Needed: 40 forks a year to hold the steerable nose wheel of a 1.9 kg model aircraft.

Take the wheel's axle as datum, and measure up the leg. The wheel is 40 across and 12 wide; its hub is 13.6 long and turns on a 3 x 24 parallel steel pin. The leg above is a 5 mm stainless rod, on the wheel's centre plane. It ends in a 3.4 mm spigot, which runs from a shoulder at 38 down to 33.5.

At touchdown the ground pushes with 22 N, about 23 degrees off the leg's line. The aircraft rolls on damp paved strips. The wheel must be replaceable, and the joint to the leg is permanent.

A U of 5 mm rod does the whole job with two bends, so there is nothing to machine from solid. Its legs are 19 apart on centres. That leaves 14 between them: 1 mm beside the tyre and 0.2 beside each end of the hub. The crown's underside is 13 above the tyre.

The load across the leg is 22 x sin 23 = 8.6 N. At the crown that bends each side by about 12 MPa, so spring steel is not needed. Stainless 304 is soft enough to bend cold to a radius of 5 mm on the rod's centre line, and stands the damp.

Both eyes are drilled and reamed in line after bending, to 2.98, so that they grip the pin. The pin is as long as the fork is wide, and can be pressed out to change the wheel.

The leg's spigot goes into a 3.5 hole through the crown. Only 0.75 of rod is left on each side of it, so the joint is brazed: the filled hole then carries load again.

The part in build123d (millimetres):

```python
"""Nose fork."""

from build123d import *

LEG_D = 5
FORK_HALF, FORK_CROWN, FORK_BEND, FORK_TOE, FORK_CHAMFER = 9.5, 35.5, 5, 4, 1
FORK_SOCKET = 3.5
FORK_EYE = 2.98
Y = Vector(0, 1, 0)
FAR = 100  # reaches past any section


def rod(d, a, b):
    a, b = Vector(a), Vector(b)
    return Solid.make_cylinder(d / 2, (b - a).length, Plane(a, z_dir=b - a))


def bent_wire(d, corners, radius):
    with BuildPart() as wire:
        with BuildLine() as path:
            FilletPolyline(*[(x, 0, z) for x, z in corners], radius=radius)
        start = Vector(corners[0][0], 0, corners[0][1])
        with BuildSketch(Plane(start, x_dir=Y, z_dir=Vector(corners[1][0], 0, corners[1][1]) - start)):
            Circle(d / 2)
        sweep(path=path.wire())
    return wire.part


FORK_CORNERS = [(-FORK_HALF, -FORK_TOE), (-FORK_HALF, FORK_CROWN), (FORK_HALF, FORK_CROWN), (FORK_HALF, -FORK_TOE)]

with BuildPart() as fork:
    add(bent_wire(LEG_D, FORK_CORNERS, FORK_BEND))
    chamfer(fork.edges().group_by(Axis.Z)[0], FORK_CHAMFER)
    add([rod(FORK_EYE, (-FAR, 0, 0), (FAR, 0, 0)), rod(FORK_SOCKET, (0, 0, FORK_CROWN - LEG_D), (0, 0, FORK_CROWN + LEG_D))], mode=Mode.SUBTRACT)

result = fork.part
```
